Inside an underwater vehicle's dry cylinder, a rack of upright discs holds the electronics. This is the shelf for one battery pack. Datum: the shelf's centre, x along the cylinder.

- Discs stand 340 mm apart and are 5 mm thick. Their slots are 22.3 × 4.2 mm, at 54 mm each side of centre in front and 18 mm aft. The next shelf enters the same disc from the other side.
- The top face lies 72 mm under the axis of a 240 mm bore.
- Pack: 310 × 136 × 74 mm, 5.9 kg.
- Two hold-downs cross the pack at x ±85, each with an M4 screw 82 mm either side of centre.
- The rack slides in and out as a unit, and mass counts.
- Dry air; six a year.

Slots in the discs mean the shelf can plug in without brackets: a flat sheet with tabs, laser-cut from 4 mm 6061. Two steps follow: the four M4 holes are tapped, and all edges are deburred, with the windows' upper rims broken by 0.5 mm, because the pack rests on them and a burr could cut into it. The sheet is thick enough to be tapped directly, so there are no loose nuts in the rack.

Tabs 22 mm wide reach 4.5 mm into the 5 mm disc and stay inside its far face. The shelf is 178 mm wide. Its lower edges then lie √(89² + 76²) = 117 mm from the axis, 3 mm clear of the bore.

Three windows of 70 × 100 mm save about 220 g. The pack still rests on 18 mm along each side. Across a window 78 mm of sheet is left, and the pack's 58 N, spread over its 310 mm, bends it at 2,700/208 = 13 MPa, which leaves plenty for rough handling.

The part in CadQuery (millimetres):

```python
"""Battery tray. From the middle of its underside, x runs aft and z up."""

import cadquery as cq

DISC_T = 5
BAY = 340
TRAY_T = 4
TRAY_W = 178
TAB_W = 22
FRONT_TABS = 54
AFT_TABS = 18
BATTERY_STRAPS = (-85, 85)
BAND_HOLE_Y = 82
BAND_HOLE_D = 4  # M4, tapped through


def tray_outline(thickness, windows=()):
    """Its tabs go into the discs, wide apart in front and close together aft, so that two trays share a disc."""
    tray = cq.Workplane("XY").rect(BAY, TRAY_W).extrude(thickness).edges("|Z").fillet(3)
    tabs = (
        cq.Workplane("XY")
        .pushPoints([(end * BAY / 2, side * y) for end, y in ((-1, FRONT_TABS), (1, AFT_TABS)) for side in (-1, 1)])
        .rect(2 * DISC_T - 1, TAB_W)
        .extrude(thickness)
        .edges("|Z")
        .fillet(1)
    )
    tray = tray.union(tabs)
    for x in windows:
        tray = tray.cut(cq.Workplane("XY").center(x, 0).rect(70, 100).extrude(thickness).edges("|Z").fillet(15))
    return tray


BATTERY_WINDOWS = (-100, 0, 100)
BATTERY_TRAY_HOLES = [(x, side * BAND_HOLE_Y) for x in BATTERY_STRAPS for side in (-1, 1)]

result = (
    tray_outline(TRAY_T, BATTERY_WINDOWS)
    .faces(">Z")
    .workplane(origin=(0, 0, TRAY_T))
    .pushPoints(BATTERY_TRAY_HOLES)
    .hole(BAND_HOLE_D)
)
```
